In a servo motor on a 560 V DC bus, each coil side lies in a slot of an earthed steel stack, and this part keeps wire and steel apart. The slot is 69 mm long, 3.6 mm wide at its inner end 18.9 mm from the shaft axis, widens outward between parallel teeth, and closes 26.8 mm from the axis in a round bottom of 2.7 mm radius; a separate cap 0.25 mm thick closes the inner end, and tape on the end turns must be able to lap this part by 2 mm at both ends. The winding runs at up to 130 °C, with short trips to 145 °C, the wires need all the room they can get, and 108,000 pieces are used a year.

Every tenth of a millimetre here is taken from the copper, so the liner is a single layer of 0.2 mm PET film. At 560 V it sees 2.8 kV/mm, well below what the film withstands. It is cut flat on a steel-rule die and folded hot over a mandrel to the slot's round-bottomed section, so it lies against the steel without springing into the wires' room.

It is 75 mm long and stands 3 mm out of the stack at each end. That gives the tape its 2 mm lap and keeps the wires off the sharp edge of the end sheets. Its sides stop 19.15 mm from the axis, which leaves 0.25 mm for the cap's crown. PET is usually rated for 130 °C, so the short trips above that use up its life.

The model, in CadQuery:

```python
"""Slot liner."""

from math import cos, radians, sin, tan
import cadquery as cq

SHEET_T, SHEETS = 0.5, 138
STACK_L = SHEET_T * SHEETS
SLOTS = 18
TOOTH_W = 3
SLOT_FROM = 18.9
SLOT_TO = 26.8
SLOT_PITCH = 360 / SLOTS
SLOT_CENTRE = (SLOT_TO + TOOTH_W / 2) / (1 + sin(radians(SLOT_PITCH / 2)))  # of the round bottom
SLOT_R = SLOT_TO - SLOT_CENTRE
LINER_T, LINER_OVER = 0.2, 3
LINER_L = STACK_L + 2 * LINER_OVER
WEDGE_T = 0.25
LINER_FROM = SLOT_FROM + WEDGE_T


def polar(r, angle):
    return r * cos(radians(angle)), r * sin(radians(angle))


def slot_half_width(x, liner=0.0):
    """Half the width of a stator slot at x, between parallel teeth."""
    half = radians(SLOT_PITCH / 2)
    return x * tan(half) - (TOOTH_W / 2 + liner) / cos(half)


def pear(liner, start):
    """An outline of the round-bottomed slot from x = start outward, inside a lining of that thickness."""
    radius = SLOT_R - liner
    dx, dy = polar(radius, 90 + SLOT_PITCH / 2)
    return (
        cq.Workplane("XY")
        .moveTo(SLOT_CENTRE + dx, -dy)
        .threePointArc((SLOT_CENTRE + radius, 0), (SLOT_CENTRE + dx, dy))
        .lineTo(start, slot_half_width(start, liner))
        .lineTo(start, -slot_half_width(start, liner))
        .close()
    )


result = (
    pear(0, LINER_FROM)
    .extrude(LINER_L)
    .cut(pear(LINER_T, LINER_FROM - 1).extrude(LINER_L))
)
```
